This housing, 20,000 a year, holds three AA cells side by side along x on a toy car, where tyres and neighbours leave 80 by 50 mm, and takes a hand's 30 N on top. Inside go flat contacts 0.4 mm thick, 13.3 and 28.6 mm wide plus a 0.25 mm barb on each edge, the wide ones notched 3 by 2.4 mm in the middle of their top edge for a lead, with 4.4 mm springs at the minus ends, an 11.6 x 5.8 x 5 mm slide switch worked from above by a knob 4.5 mm high, a resettable (PTC) fuse disc 6.9 by 3 mm, and two 1.3 mm leads that leave at the -x end and get tugged; a cell put in backwards must not connect. From the centre of the underside, a lid closes it up to z = 5.4 mm, sliding 2.5 mm toward +x: it has windowed tabs 7 mm wide at its -x end and tongues 5 mm wide at its +x end, all at y = ±10, lips at y = ±22.3 to 23.2, and a 2 mm tapping screw at (-28.5, -2.6).

So many small holders in one shell call for injection moulding; I use ABS, which is tough and takes the press fits.

The shell is 69 by 48.5 by 18 mm with a 1.5 mm top. A partition separates the cells from a bay for switch, fuse and screw boss. All ribs hang from the top and open downward, so one core forms them and every part is pushed in from below.

The contacts slide into slotted posts. These stand 0.8 mm proud of the plates: a plus pole of 1 mm reaches past them, a flat minus end doesn't, so a reversed cell stays dead.

The black lead crosses under the top between two cells, gripped by a fork in each cradle. Near the exit hole another fork pinches both leads, but by 0.2 mm at most: that grips each with only a newton or two, and alone it would let a hand's tug go on to the soldered joints. So a 2.5 mm cable tie, drawn tight round both leads behind the fork, stops them there; at a tug of 10 N the fork's two prongs see about 25 MPa, which ABS bears. The tie goes on before the leads are pressed into the fork, with its head beside them; the 5.3 mm between fork and partition leave it room.

A PTC disc must be free to swell or it may not trip, and ribs that grip the fuse by its faces, 2.86 mm apart, would squeeze its 3 mm. So the two ribs on its faces stand 3.5 mm apart; the two ribs at the disc's rim and its soldered legs hold it.

For the lid, the +x wall runs down to the underside with two windows, and the -x wall has recesses with pegs. Slides in the mould form these. The switch's knob sits in a recess 3 mm deep, so only 0.4 mm of it stands above the top.

CAD program (build123d, mm):

```python
"""Battery case."""

from functools import cache
from build123d import *

DRAFT = 0.6  # degrees, the usual draft of the moulded walls
LEAD_IN = 0.3
PILOT = 1.6
BOX_L, BOX_W, BOX_H, BOX_CORNER_R, BOX_EDGE_R = 69, 48.5, 18, 1.8, 1.5
SEAM = 5.4
WALL, END_WALL, RIB, ROOT_R = 1.5, 2.1, 1.1, 0.4
LATCH_Y, LATCH_W, LATCH_H, LATCH_DEPTH, PEG_W, PEG_H = 10, 7.8, 4.6, 1.15, 2.2, 1.5
WINDOW_W, WINDOW_Z = 5.5, (1, 3.4)
SILL = 1.6
SILL_L = 0.6
LID_PLAY = 0.2
GUIDE_Y = (22.3, 23.2)
GUIDE_H = 1.4
GUIDE_PLAY = 0.1
REBATE_X = (-21, 29)
LID_SCREW_AT = (-28.5, -2.6)
CASE_BOSS_D = 4.2
FUSE_AT = (-28.5, 2.2, 12.7)
FUSE_D = 6.9
FUSE_T = 3
FUSE_GAP = 3.5  # between the ribs on its faces: a PTC disc must be free to swell
RECESS_X, RECESS_Y, RECESS_DEPTH = (-33, -24.4), (6, 20.2), 3
LEAD_HOLE_AT, LEAD_HOLE_D = (-17, 14), 4.2
GRIP_X, GRIP_W, GRIP_H, GRIP_SLOT = -30.5, 6, 5, 1.1  # a fork behind the hole pinches both leads; a 2.5 mm cable tie round them, behind the fork, stops a tug
TOP_SLOT_X, TOP_SLOT_W = (30.7, 32), 6
SWITCH_X, SWITCH_Y = sum(RECESS_X) / 2, sum(RECESS_Y) / 2
SWITCH_BODY = (5.8, 11.6, 5)
KNOB = 3.2
SWITCH_TRAVEL = 3
SWITCH_Z = BOX_H - RECESS_DEPTH - RIB
CELL_D, CELL_L, CELL_PITCH, CELL_Z = 14.3, 50.3, 15.3, 9.1  # IEC LR6
BAY = (RECESS_X[1] + RIB, BOX_L / 2 - END_WALL - 0.2)  # the faces that the contacts lie on
CRADLES = (sum(BAY) / 2 - CELL_L / 4, sum(BAY) / 2 + CELL_L / 4)
CONTACT_W = 13.6
CONTACT_SLOT = 0.5
POST_OUT, POST_IN = 1.2, 0.4  # a plus pole of 1 mm reaches past the posts, a flat minus end doesn't
CONTACT_H = BOX_H - WALL - SEAM
WAY_Y = -CELL_PITCH / 2
WAY_H = 2.4
WIRE_D = 1.3
SIDES = (-1, 1)  # right, left
ON_FLOOR = (Align.CENTER, Align.CENTER, Align.MIN)


def block(x, y, z, mode=Mode.ADD):
    """A box in the part that is being built; each size is (from, to), or a width about 0."""
    spans = [s if isinstance(s, tuple) else (-s / 2, s / 2) for s in (x, y, z)]
    with Locations(tuple(sum(s) / 2 for s in spans)):
        Box(*(abs(b - a) for a, b in spans), mode=mode)


def level(z):
    return Plane.XY.offset(z)


def row(count, pitch):
    return [(k - (count - 1) / 2) * pitch for k in range(count)]


LID_END = BOX_L / 2 - END_WALL  # the case's left wall runs down past the lid's open end


def box_half(height, edge_r):
    """The box's outside from the seam up or down."""
    with BuildPart() as half:
        with BuildSketch(level(SEAM)):
            RectangleRounded(BOX_L, BOX_W, BOX_CORNER_R)
        extrude(amount=height, taper=DRAFT)
        fillet(half.edges().group_by(Axis.Z)[-1 if height > 0 else 0], edge_r)
    return half.part


@cache
def case_room():
    """What the core leaves free in the case, before the ribs go in."""
    with BuildPart() as room:
        with BuildSketch(level(SEAM)):
            RectangleRounded(BOX_L - 2 * END_WALL, BOX_W - 2 * WALL, 0.6)
        extrude(amount=BOX_H - WALL - SEAM, taper=DRAFT)
        fillet(room.edges().group_by(Axis.Z)[-1], ROOT_R)
    return room.part


def latch_peg():
    """What a tab of the lid hangs on."""
    with BuildPart() as peg:
        block((0.25 - BOX_L / 2, -LID_END), PEG_W, (SEAM + 0.3, SEAM + 0.3 + PEG_H))
        chamfer(peg.edges().group_by(Axis.X)[0], LEAD_IN)
    return peg.part


def case_rebates():
    """The room for the lid's two lips, with a lead-in along the rim."""
    y, top = GUIDE_Y[1] + GUIDE_PLAY, SEAM + GUIDE_H + LID_PLAY
    with BuildPart() as rebates:
        with BuildSketch(Plane.YZ.offset(REBATE_X[0])):
            Polygon((GUIDE_Y[0], SEAM), (y + LEAD_IN, SEAM), (y, SEAM + LEAD_IN), (y, top), (GUIDE_Y[0], top), align=None)
        extrude(amount=REBATE_X[1] - REBATE_X[0])
        mirror(about=Plane.XZ)
    return rebates.part


def case_openings(side, reach=1):
    """What is formed in the case's right (-1) or left (1) end wall, running out past it by reach."""
    out, peg = BOX_L / 2 + reach, latch_peg()
    with BuildPart() as openings:
        if side < 0:
            with BuildSketch(Plane.YZ.offset(LATCH_DEPTH - BOX_L / 2)) as recesses:
                with Locations([(s * LATCH_Y, SEAM) for s in SIDES]):
                    Rectangle(LATCH_W, LATCH_H, align=(Align.CENTER, Align.MIN))
                fillet(recesses.vertices().group_by(Axis.Y)[-1], 1)
            extrude(amount=-LATCH_DEPTH - reach)
            with Locations([(0, s * LATCH_Y) for s in SIDES]):
                add(peg, mode=Mode.SUBTRACT)
            with BuildSketch(Plane.YZ.offset(0.5 - LID_END)):
                with Locations(LEAD_HOLE_AT):
                    Circle(LEAD_HOLE_D / 2)
            extrude(amount=LID_END - 0.5 - out)
        else:
            with Locations([(0, s * LATCH_Y) for s in SIDES]):
                block((LID_END - 0.5, out), WINDOW_W, (SILL, WINDOW_Z[1]))
                block((LID_END + SILL_L, out), WINDOW_W, WINDOW_Z)
    return openings.part


def contact_spans(end):
    """Middle and width of the terminal and the bridge at the bay's right (-1) or left (1) end."""
    return (-end * CELL_PITCH, CONTACT_W), (end * CELL_PITCH / 2, CONTACT_W + CELL_PITCH)


@cache
def make_battery_case():
    upper, lower, room = box_half(BOX_H - SEAM, BOX_EDGE_R), box_half(-SEAM, 1), case_room()
    openings = [case_openings(s) for s in SIDES] + [case_rebates()]
    ceiling, inside = BOX_H - WALL, BOX_W - 2 * WALL + 0.6
    with BuildPart() as case:
        add(lower)
        with BuildSketch(level(SEAM)):
            with Locations((LID_END, 0)):
                Rectangle(2 * BOX_L, 2 * BOX_W, align=(Align.MAX, Align.CENTER))
        extrude(amount=-SEAM, taper=-DRAFT, mode=Mode.SUBTRACT)
        add(upper)
        add(room, mode=Mode.SUBTRACT)
        with BuildSketch(level(ceiling)):  # cradles for the cells
            with Locations([(x, 0) for x in CRADLES]):
                Rectangle(RIB, inside)
        extrude(amount=-5, taper=DRAFT)
        with BuildSketch(Plane.YZ.offset(BAY[0] + 2)):
            with Locations([(y, CELL_Z) for y in row(3, CELL_PITCH)]):
                Circle(CELL_D / 2 + 0.15)
        extrude(amount=CELL_L, mode=Mode.SUBTRACT)
        with Locations([(x, WAY_Y) for x in CRADLES]):  # a fork in each cradle grips the black lead
            block(2 * RIB, GRIP_SLOT, (SEAM, ceiling), Mode.SUBTRACT)
            block(2 * RIB, CELL_PITCH / 2, (SEAM, ceiling - WAY_H), Mode.SUBTRACT)
        with BuildSketch(level(ceiling)):  # partition between cells and switch
            with Locations((BAY[0], 0)):
                Rectangle(RIB + 0.2, inside, align=(Align.MAX, Align.CENTER))
            with Locations((BAY[0], WAY_Y)):
                Rectangle(4 * RIB, WIRE_D + 0.3, mode=Mode.SUBTRACT)
        extrude(amount=-CONTACT_H, taper=DRAFT)
        for end, face in zip(SIDES, BAY):  # slotted posts for the contacts
            with BuildSketch(level(ceiling)):
                x = face - end * (POST_OUT - POST_IN) / 2
                with Locations((x, -end * CELL_PITCH / 2)):
                    Rectangle(POST_OUT + POST_IN, 3.6)
                with Locations([(x, s * (inside / 2 - 0.9)) for s in SIDES]):
                    Rectangle(POST_OUT + POST_IN, 1.8)
            extrude(amount=-CONTACT_H, taper=DRAFT)
            with BuildSketch(level(ceiling)):
                for y, width in contact_spans(end):
                    with Locations((face - end * CONTACT_SLOT / 2, y)):
                        Rectangle(CONTACT_SLOT, width - 0.18)
            extrude(amount=-CONTACT_H, taper=-DRAFT, mode=Mode.SUBTRACT)
        with BuildSketch(level(ceiling)):  # the fork of the leads
            with Locations((GRIP_X, LEAD_HOLE_AT[0])):
                Rectangle(RIB, GRIP_W)
                Rectangle(RIB, GRIP_SLOT, mode=Mode.SUBTRACT)
        extrude(amount=-GRIP_H, taper=DRAFT)
        with BuildSketch(level(ceiling)):  # the boss of the lid's screw
            with Locations(LID_SCREW_AT):
                Circle(CASE_BOSS_D / 2)
        extrude(amount=-CONTACT_H, taper=DRAFT)
        with BuildSketch(level(SEAM)):
            with Locations(LID_SCREW_AT):
                Circle(PILOT / 2 + 0.03)
        extrude(amount=CONTACT_H, taper=DRAFT, mode=Mode.SUBTRACT)
        with Locations((*LID_SCREW_AT, SEAM)):
            Cone(PILOT / 2 + LEAD_IN, PILOT / 2 - LEAD_IN, 2 * LEAD_IN, align=ON_FLOOR, mode=Mode.SUBTRACT)
        with BuildSketch(level(ceiling)):  # two ribs hold the fuse by its rim, two stand clear of its faces
            with Locations(FUSE_AT[:2]):
                Rectangle(RIB, FUSE_T + 3.4)
                Rectangle(FUSE_D + 2, RIB)
                Rectangle(FUSE_D - 0.14, FUSE_GAP, mode=Mode.SUBTRACT)
        extrude(amount=-GRIP_H, taper=DRAFT)
        with BuildSketch(level(ceiling)):  # the well of the switch
            with Locations((SWITCH_X, SWITCH_Y)):
                Rectangle(RECESS_X[1] - RECESS_X[0] + 0.4, RECESS_Y[1] - RECESS_Y[0] + 2 * RIB)
        extrude(amount=SWITCH_Z - 3 - ceiling, taper=DRAFT)
        with BuildSketch(level(SWITCH_Z)):
            with Locations((SWITCH_X, SWITCH_Y)):
                Rectangle(SWITCH_BODY[0] - 0.1, SWITCH_BODY[1] - 0.1)
        extrude(amount=-3, taper=-DRAFT, mode=Mode.SUBTRACT)
        with Locations((SWITCH_X, SWITCH_Y)):
            block(KNOB + 0.6, KNOB + SWITCH_TRAVEL + 0.6, (SWITCH_Z, BOX_H), Mode.SUBTRACT)
        with BuildSketch(level(BOX_H)):
            with Locations((SWITCH_X, SWITCH_Y)):
                Rectangle(RECESS_X[1] - RECESS_X[0], RECESS_Y[1] - RECESS_Y[0])
        extrude(amount=-RECESS_DEPTH, taper=3, mode=Mode.SUBTRACT)
        with Locations((0, CELL_PITCH)):
            block(TOP_SLOT_X, TOP_SLOT_W, (ceiling, BOX_H), Mode.SUBTRACT)
        add(openings, mode=Mode.SUBTRACT)
    return case.part


result = make_battery_case()
```
